We need a top plate that joins a customer's fixture to the carriage of a positioning table.

Take the carriage's centre as datum, x across and y along the travel. The carriage offers two flat pads, from x = 12.7 to 47.5 on each side and 126 mm long; the plate may not overhang their ends. They have M5 threads at x = ±42, y = ±12.5 and ±55. Two 4 mm pins stand 4 mm proud at (-42.5, 25.5) and (42.5, -25.5). In the gap between the pads stands a fixed cover, along which the carriage runs; its top is 3 mm below the pads' faces.

The fixture is held by M4 screws at y = ±36, each row at x = -42, -30, 1 and 26. It sits flat on top, so nothing may stand above that face. The stack allows up to 18 mm above the pads.

Load is 1,670 N down and 880 N along the travel, in clean indoor air. Quantity: 400 a year.

The plate bridges a 25.4 mm gap and has to hold M4 threads that customers use again and again. Mild steel does both. I mill it from bright flat bar, grind both faces so the fixture sits flat, and nickel plate it against rust.

It is 122 × 95 mm, 2 mm short of the pads at each end. The 10 mm thickness comes from the screws: an M5 head sunk 5.5 mm lies 0.5 mm below the face and leaves 4.5 mm of steel under it. The M4 threads run right through, so the fixture's screws may reach at most 10 mm into the plate, and the customer must be told so. A longer one bears on a pad before it clamps the fixture; at x = 1 it scrapes the cover once it stands out 3 mm below.

Bending is slight. With the whole load in mid-gap the moment is 1,670 × 25.4 / 4 = 10,600 N mm. Through two M4 holes the section modulus is 114 × 10² / 6 = 1,900 mm³, which gives 5.6 MPa.

The pin holes are 4.1 mm, so the plate lifts off the two pins without jamming.

The part in build123d (millimetres):

```python
"""Adapter plate."""

from build123d import *

CLEAR = {2.5: 2.9, 3: 3.4, 4: 4.5, 5: 5.5}
SINK = {3: (6, 3.2), 4: (7.5, 4.2), 5: (10, 5.5)}  # counterbores: diameter, depth
DOWEL_PLAY = 0.1  # on the two holes that go over a pair of dowels
BASE_W = 95
TABLE_HOLES = [(s * 42, y) for s in (-1, 1) for y in (-55, -12.5, 12.5, 55)]
TABLE_DOWELS, TABLE_DOWEL_D = [(-42.5, 25.5), (42.5, -25.5)], 4
PLATE_L = 122
PLATE_T = 10
PLATE_HOLES = [(x, t * 36) for t in (-1, 1) for x in (-42, -30, 1, 26)]
UP = (Align.CENTER, Align.CENTER, Align.MIN)
DOWN = (Align.CENTER, Align.CENTER, Align.MAX)


def drilled(d, depth):
    Cylinder(d / 2, depth, align=DOWN, mode=Mode.SUBTRACT)


def counterbored(d, through):
    drilled(CLEAR[d], through)
    drilled(*SINK[d])


with BuildPart() as plate:
    Box(BASE_W, PLATE_L, PLATE_T, align=UP)
    with Locations(*[(x, y, PLATE_T) for x, y in TABLE_HOLES]):
        counterbored(5, PLATE_T)
    with Locations(*[(x, y, PLATE_T) for x, y in PLATE_HOLES]):
        drilled(4, PLATE_T)
    with Locations(*[(x, y, PLATE_T) for x, y in TABLE_DOWELS]):
        drilled(TABLE_DOWEL_D + DOWEL_PLAY, PLATE_T)

result = plate.part
```
